Refrigerant at up to 20 bar crosses an air-cooled condenser and comes back through this part, which also has to pass its heat to the fins. Its two legs lie 30 mm apart in 6.55 mm bores through a fin pack and two end plates, whose outer faces are 70.9 mm to either side of the pack's middle; both open ends are on one side, where they take brazed connecting tubes of 6.35 mm with a lap of 7 mm, ending 82 mm from the middle. On the closed side a housing panel stands 108 mm from the middle. Each condenser has eight, so 20,000 are needed a year.

Two passes through the fins could be two straight tubes and a bend, but that needs two more brazed joints. I bend one copper tube of 6.35 x 0.7 mm into a U with a radius of 15 mm, half the spacing of the legs. The bend begins 4 mm outside the end plate, so no curved part has to enter a hole.

The tube goes in with 0.2 mm of play. Bullets then widen its bore from 4.95 to 5.27 mm, which brings the outside to 6.6 mm and presses it into the 6.55 mm bores. That grip carries the heat and holds the condenser together.

The open ends are belled to a bore of 6.45 mm over 7.5 mm. They take the next tube with 0.1 mm of play for the braze, and no separate sockets are needed. Belling thins the wall to 0.56 mm, where 20 bar gives 2 MPa x 7.6 / (2 x 0.56) = 14 MPa, little for copper.

The part in FreeCAD (millimetres):

```python
"""Hairpin. Laced loosely through fins and end plates, then expanded into them and belled for the bends."""

from math import sqrt

import FreeCAD as App
import Part
from FreeCAD import Vector

T = 1.5
FINS = 78
FIN_T = 0.2
FIN_PITCH = 1.8
FIN_X = ((FINS - 1) * FIN_PITCH + FIN_T) / 2
ROW_PITCH = 30
HAIRPIN = (6.35, 0.7)
SWELL = 0.32
BRAZE_GAP = 0.1
PIPE_R = ROW_PITCH / 2
SOCKET_X = 75
LAP = 7
SIDES = (-1, 1)


def half_ring(diameter, x):
    """Round bar bent through a half turn from one leg to the other."""
    circle = Part.makeCircle(diameter / 2, Vector(x, -PIPE_R, 0), Vector(-1, 0, 0))
    return Part.Face(Part.Wire(circle)).revolve(Vector(x, 0, 0), Vector(0, 0, -1), 180)


def revolved(*profile):
    """Round piece along X from (diameter, x) corners."""
    points = [Vector(x, d / 2, 0) for d, x in profile]
    face = Part.Face(Part.makePolygon(points + points[:1]))
    return face.revolve(Vector(0, 0, 0), Vector(1, 0, 0), 360)


CROWN_X = -FIN_X - T - 4 - PIPE_R

(d, wall), heel = HAIRPIN, CROWN_X + PIPE_R + 1
bore = d - 2 * wall
bend_x = CROWN_X + PIPE_R
inside = [(bore, bend_x), (bore, heel), (bore + SWELL, heel + 2), (bore + SWELL, SOCKET_X - 3), (d + BRAZE_GAP, SOCKET_X - 0.5), (d + BRAZE_GAP, SOCKET_X + LAP)]
leg = revolved(*inside, *[(sqrt(u ** 2 + d ** 2 - bore ** 2), x) for u, x in inside[::-1]])
bend = half_ring(d, bend_x).cut(half_ring(bore, bend_x))
hairpin = bend.multiFuse([leg.translated(Vector(0, s * PIPE_R, 0)) for s in SIDES]).removeSplitter()

result = hairpin
Part.show(result)
```
